This part is the foot of a robot's upper frame, where it joins the lower one at the waist. Datum: the robot's upright axis and the top of the lower frame; x sideways, y rearward.

- Lower frame: a 150 mm square plate, 6 mm thick, with M6 threads at x ±30, y ±58 and a 70 mm cable hole in the middle, whose bush has a rim 74 mm across and 1.5 mm high.
- Four 20 mm square steel tubes rise from the part at x ±65, y -40 and 60. They are welded on, then coated.
- Pedestal cover, 147 mm outside radius: M4 threads in four blocks level with the datum, at radius 132 on the diagonals.
- Torso cover: one M4 thread each side at x ±183, y -107, height 22, in faces that look rearward and lean back 10 degrees.
- Both covers need 2 mm of adjustment each way.
- Load: 220 N of weight and a 31 N m sideways tipping moment.
- 300 a year.

One plate can tie the tubes, the joint and both covers together, so the holes for the joint and both covers come from a single laser cut. The tubes are placed by the welding jig, and the height of the torso cover's holes also depends on the bend. It is 3 mm S235 steel, which welds readily to the tubes.

The tipping moment over tubes 130 mm apart is 238 N a side, or 119 N a tube. The nearest bolt is at most 39 mm away, so the plate bends with 4.7 N m. A strip only 40 mm wide has a section modulus of 60 mm³ and sees 78 N/mm².

The disc has a radius of 143 mm and stays within the pedestal's outline. Two arms reach out at the front to 198 mm each side. Their 30 mm wide ends are bent up by 100 degrees, so they lie flat on the leaning faces.

Cover holes are 8 mm for M4 under heavy washers, which gives the 2 mm of shift. The frame bolts get 6.6 mm holes. The middle hole is 80 mm, clear of the cable bush. An 8 mm hole under each tube lets gas and coating drain.

CAD program (build123d, mm):

```python
"""Frame lid. Here z counts from the floor: the datum, the top of the lower frame, lies at z = PEDESTAL_TOP."""

import math
from build123d import *

def polar(radius, degrees):
    return radius * math.cos(math.radians(degrees)), radius * math.sin(math.radians(degrees))


def corners(x, y, at=(0, 0)):
    return [(at[0] + i * x, at[1] + k * y) for i in SIDES for k in SIDES]


CLEAR = {3: 3.4, 4: 4.5, 5: 5.5, 6: 6.6, 8: 9}  # ISO 273 medium
SIDES = (1, -1)  # the robot's left, then its right
PEDESTAL_TOP = 696
LEAN, SCREEN_Y, SCREEN_Z = 10, -150, 993.5
SCREEN = Plane((0, SCREEN_Y, SCREEN_Z), (1, 0, 0), (0, -math.cos(math.radians(LEAN)), math.sin(math.radians(LEAN))))
POST_X = 65
VENT_D = 8
FRAME_BOLTS = corners(30, 58)
RISER_D = 70
SHEET = 3  # steel of the upper frame
UPPER_POSTS = corners(POST_X, 50, (0, 10))
LID_R, LID_SCREW_R, LID_ANGLES = 143, 132, (45, 135, 225, 315)
WING_X = 183
WING_W = 30
WING_LEG = 26
BLOCK_W = -90
BLOCK_V = (-264, 204)
FLOAT_M4 = 8


def edge_at(point, outward, toward):
    """A sheet's edge, on the face that it bends toward: x along the edge, y outward."""
    return Plane(point, Vector(outward).cross(Vector(toward)), toward)


def leg_plane(edge, t, angle=90):
    """The inside face of a flange, y along its leg from the end of the bend."""
    return Plane(edge.location * Location((0, 0, t), (angle, 0, 0)) * Location((0, 0, -t)))


def flange(edge, t, width, leg, angle=90):
    """A flange on a sheet's edge, with an inside radius of t."""
    with BuildPart() as tab:
        with BuildSketch(Plane(edge.origin, edge.x_dir, -edge.y_dir)):
            Rectangle(width, t, align=(Align.CENTER, Align.MAX))
        revolve(axis=Axis(edge.origin + edge.z_dir * t, edge.x_dir), revolution_arc=angle)
        with Locations(leg_plane(edge, t, angle)):
            Box(width, leg, t, align=(Align.CENTER, Align.MIN, Align.MAX))
    return tab.part


def holed(*groups):
    """Groups of round holes, each (points, diameter)."""
    with BuildSketch() as holes:
        for points, d in groups:
            with Locations(points):
                Circle(d / 2)
    return holes.sketch


def wing_y(z):
    """Where a wing's bend begins, if its centre lies at height z."""
    return SCREEN_Y + (2 * SHEET - BLOCK_W + (z - SCREEN_Z) * SCREEN.z_dir.Z) / -SCREEN.z_dir.Y


def wings(z, way, v):
    """Two flanges, bent up or down from the face at z until they lie flat on the torso cover's leaning faces; v places their holes along the lean, from SCREEN's origin."""
    with BuildPart() as pair:
        for s in SIDES:
            add(flange(edge_at((s * WING_X, wing_y(z + way * SHEET), z), (0, -1, 0), (0, 0, way)), SHEET, WING_W, WING_LEG, 90 + way * LEAN))
        with Locations([SCREEN.location * Pos(s * WING_X, v, BLOCK_W) for s in SIDES]):
            Hole(FLOAT_M4 / 2, SHEET + 1)
    return pair.part


with BuildPart() as lid:
    with BuildSketch(Plane.XY.offset(PEDESTAL_TOP)):
        Circle(LID_R)
        with Locations((0, wing_y(PEDESTAL_TOP + 2 * SHEET))):
            Rectangle(2 * WING_X + WING_W, 36, align=(Align.CENTER, Align.MIN))
        add(holed(([(0, 0)], RISER_D + 10), (FRAME_BOLTS, CLEAR[6]), ([polar(LID_SCREW_R, a) for a in LID_ANGLES], FLOAT_M4), (UPPER_POSTS, VENT_D)), mode=Mode.SUBTRACT)
    extrude(amount=SHEET)
    add(wings(PEDESTAL_TOP + SHEET, 1, BLOCK_V[0]))

result = lid.part
```
